One edge of a pull-out shelf slides in this guide, which hangs on two uprights 18 mm wide and 7 mm thick, 250 mm apart, each with slots 10 mm wide and 4 mm high. From the uprights' front face, the shelf's 3 mm edge starts 2.6 mm out on 0.4 mm runners, its underside ribs begin at 14.6 mm, and a stop tooth 1.2 mm deep reaches to 10.1 mm; the tooth must be caught 154 mm ahead of the uprights' midpoint. Rear tails 1 mm high on the shelf need something above them to stop tipping. With the shelf drawn, 51.5 N acts 28 mm ahead of the front slot. Behind the uprights 9 mm is free, and a post limits the rear to 167 mm from the midpoint. Users move the guide by hand, without tools, on either side of the cabinet. We need 24,000 a year.

The overhung load presses the front slot with 51.5 x 278 / 250 = 57 N and lifts the rear one with 6 N. So each slot gets a plain lug, 9.6 x 3.7 mm, that bears both ways. Two separate snap hooks, catching 0.5 mm behind the uprights, only keep the guide on. Their arms strain by about 1.5% as they pass.

Integral hooks at 24,000 a year mean injection moulding, and PA6-GF30 gives the stiffness. The C section is 10 mm high with a 5 mm groove. It sees about 51.5 x 28 / 116 = 12 MPa at the front lug.

The lower ledge reaches 8.5 mm, short of the shelf's tooth. At each end an 8 mm nose reaches 13 mm and catches it, still 1.6 mm clear of the ribs. The upper lip holds down the tails. With a nose at both ends of the 324 mm length, one moulding fits left and right.

CAD program (build123d, mm):

```python
"""Rail. A C section along x with y up. Two lugs fill the uprights' slots and bear the load, down or up; two hooks snap behind the uprights."""

from math import radians, tan
from build123d import *

DRAFT = 0.5
UPRIGHT_PITCH = 250
UPRIGHT_W = 18
UPRIGHT_T = 7
RAIL_L, RAIL_H, RAIL_T, RAIL_LEDGE, RAIL_BACK, GROOVE = 324, 10, 7.5, 8.5, 2, 5
LUG_W, LUG_H, LUG_L, LUG_LEAD = 9.6, 3.7, 9, 0.8
HOOK_L, HOOK_ROOT, HOOK_TIP, HOOK_BARB, HOOK_PLAY = 9.6, 1.2, 0.8, 0.5, 0.1
NOSE_L = 8
NOSE_REACH = 13
HANGING = (Align.CENTER, Align.CENTER, Align.MAX)

flange, crown = (RAIL_H - GROOVE) / 2, RAIL_H / 2 * tan(radians(DRAFT))
hook, barb = (UPRIGHT_PITCH - UPRIGHT_W) / 2 - HOOK_PLAY, HOOK_BARB + HOOK_PLAY
with BuildPart() as rail:
    with BuildSketch(Plane.YZ):
        Polygon((0, 0), (RAIL_H / 2, crown), (RAIL_H / 2, RAIL_BACK), (-RAIL_H / 2, RAIL_BACK), (-RAIL_H / 2, crown), align=None)
    extrude(amount=RAIL_L / 2, both=True)
    fillet(rail.edges().filter_by(Axis.Z), flange / 2)
    for side, reach in ((1, RAIL_T), (-1, NOSE_REACH)):
        with BuildSketch(Plane.XY.offset(RAIL_BACK)):
            with Locations((0, side * (RAIL_H - flange) / 2)):
                SlotOverall(RAIL_L, flange)
        extrude(amount=reach - RAIL_BACK, taper=DRAFT)
    with BuildSketch(Plane.XY.offset(NOSE_REACH)):  # the ledge keeps a nose at each end, so that it fits either side
        Rectangle(RAIL_L - 2 * NOSE_L, 2 * RAIL_H)
    extrude(amount=RAIL_LEDGE - NOSE_REACH, taper=DRAFT, mode=Mode.SUBTRACT)
    for s in (-1, 1):  # a lead-in for the shelf's edge rib
        split(bisect_by=Plane((s * RAIL_L / 2, 0, RAIL_LEDGE), z_dir=(-s, 0, -1)))
    with BuildSketch(Plane.XZ):
        with Locations((hook, 0)):
            Polygon((-2 * HOOK_ROOT, RAIL_BACK / 2), (-HOOK_ROOT, -HOOK_ROOT / 3), (-HOOK_TIP, -UPRIGHT_T), (-HOOK_TIP, -HOOK_L), (-HOOK_TIP / 4, -HOOK_L),
                    (barb, -UPRIGHT_T - barb), (0, -UPRIGHT_T), (0, -HOOK_ROOT / 3), (HOOK_ROOT, RAIL_BACK / 2), align=None)
        mirror(about=Plane.YZ)
    extrude(amount=LUG_H / 2, both=True)
    with Locations((0, 0, RAIL_BACK / 2)), GridLocations(UPRIGHT_PITCH, 0, 2, 1):
        Box(LUG_W, LUG_H, LUG_L + RAIL_BACK / 2, align=HANGING)
    chamfer([e for e in rail.edges() if abs(e.center().Z + LUG_L) < 0.01], LUG_LEAD)

result = rail.part
```
